This piece joins the moving jaw of a pack gripper to its two slides and its air cylinder. Heights run down from the gripper deck's underside, sideways sizes from its middle.

- Two sliding arms, 50 wide and 44 high, centred at ±170 and 62 down. Each ends in four M8 threads at ±13 and ±12.
- The piston rod, 20 in diameter with an M10 thread, on the middle, 105 down. It pulls with 1,680 N.
- The jaw, a 6 mm stainless plate 490 wide over its lower part, lies on the far side. It bends inward from 150 down and presses on packs about 280 down. Six M6 threads in it lie 133 down, at ±70, ±150 and ±225. Three M6 clearance holes lie 45 down, at 0 and ±228. For the heads of the arms' screws it is notched from its top edge to 85 down, between 45 and 210 on each side of the middle; a 20 mm hole on the rod's axis clears the head of the rod's screw.

The slides' rails hang 22 below the deck and overhang the piece when the jaw is shut. Weight counts. 20 a year.

The bar spreads one central pull over a wide, thin jaw and bolts it to two arms. Flat bar in 6061, sawn to 490, needs only drilling and tapping, and it keeps the moving weight low.

It reaches from 26 to 146 down. The top edge passes 4 under the rails, and the bottom stops 4 before the jaw's bend, so the jaw lies flat on it.

At 20 thick it is strong enough. The pull in the middle against an even push over 490 makes 1,680/2 × 490/4 = 103 N m. On a height of 120 less the 11 mm rod hole and the M6 hole above it, that is about 15 MPa. The packs also press 175 lower than the rod pulls, which adds a tilt of 1,680 × 0.175 = 294 N m, half of it to each arm. Even if only the arm's width of 50, less two 9 mm holes, carried its 147 N m, that would be 147,000 / (32 × 20²/6) = 69 MPa. 6061-T6 yields at about 240.

Eight 9 mm holes take the arms' screws. Along the lower edge, six 6.6 mm holes let M6 screws pull the jaw on from behind, which leaves its outer face clean there. Three tapped M6 holes hold the jaw's upper edge from the front.

The model, in build123d:

```python
"""Jaw bar. It backs the rear jaw; its outer face lies on y = 0."""

from collections import namedtuple
from build123d import *

CLEAR = {3: 3.4, 4: 4.5, 5: 5.5, 6: 6.6, 8: 9, 10: 11, 12: 13.5, 16: 17.5, 20: 22}  # ISO 273 clearance holes


def grid(us, vs):
    return [(u, v) for u in us for v in vs]


def both(size):
    return (-size, size)


def shifted(points, du, dv):
    return [(u + du, v + dv) for u, v in points]


Guide = namedtuple("Guide", "rail_w rail_h height block_w block_l holes screw tapped")
GUIDE_25 = Guide(23, 22, 40, 48, 84, 35, 6, 8)
JAW_W = 490
JAW_BAR_T = 20
JAW_BAR_ZS = (-146, -26)
JAW_SCREWS, REAR_JAW_SCREWS = grid((-225, -150, -70, 70, 150, 225), (-133,)), grid((-228, 0, 228), (-45,))
JAW_ARM = (50, 44)
SLIDING_ARM_SCREWS = grid(both(13), both(12))
JAW_RAIL_X = 170
SLIDING_ARM_Z = -GUIDE_25.height - JAW_ARM[1] / 2
CYLINDER_Z = -105
NORMALS = {"+x": (1, 0, 0), "-x": (-1, 0, 0), "+y": (0, 1, 0), "-y": (0, -1, 0), "+z": (0, 0, 1), "-z": (0, 0, -1)}
PLANES = {"x": Plane.YZ, "y": Plane.XZ, "z": Plane.XY}
ON_BASE = (Align.CENTER, Align.CENTER, Align.MIN)
CUT = Mode.SUBTRACT
ORIGIN = ((0, 0),)


def point(axis, at, u, v):
    """The point at that place along the axis; u and v are the other two coordinates, in the order x, y, z."""
    return {"x": (at, u, v), "y": (u, at, v), "z": (u, v, at)}[axis]


def spots(face, at, points=ORIGIN):
    """Places on a face such as "-y", each with its z pointing out of the face."""
    return [Plane(point(face[1], at, u, v), PLANES[face[1]].x_dir, NORMALS[face]).location for u, v in points]


def block(xs, ys, zs, mode=Mode.ADD):
    with Locations((min(xs), min(ys), min(zs))):
        Box(*(abs(b - a) for a, b in (xs, ys, zs)), align=Align.MIN, mode=mode)


def disc(axis, span, d, points=ORIGIN, mode=Mode.ADD):
    with Locations(*spots("+" + axis, min(span), points)):
        Cylinder(d / 2, abs(span[1] - span[0]), align=ON_BASE, mode=mode)


def bore(axis, span, d, points=ORIGIN):
    disc(axis, span, d, points, CUT)


JAW_BAR_SCREWS = [p for x in both(JAW_RAIL_X) for p in shifted(SLIDING_ARM_SCREWS, x, SLIDING_ARM_Z)]

thick = (0, JAW_BAR_T)
with BuildPart() as piece:
    block(both(JAW_W / 2), thick, JAW_BAR_ZS)
    bore("y", thick, CLEAR[8], JAW_BAR_SCREWS)
    bore("y", thick, CLEAR[10], [(0, CYLINDER_Z)])
    bore("y", thick, CLEAR[6], JAW_SCREWS)
    bore("y", thick, 6, REAR_JAW_SCREWS)

result = piece.part
```
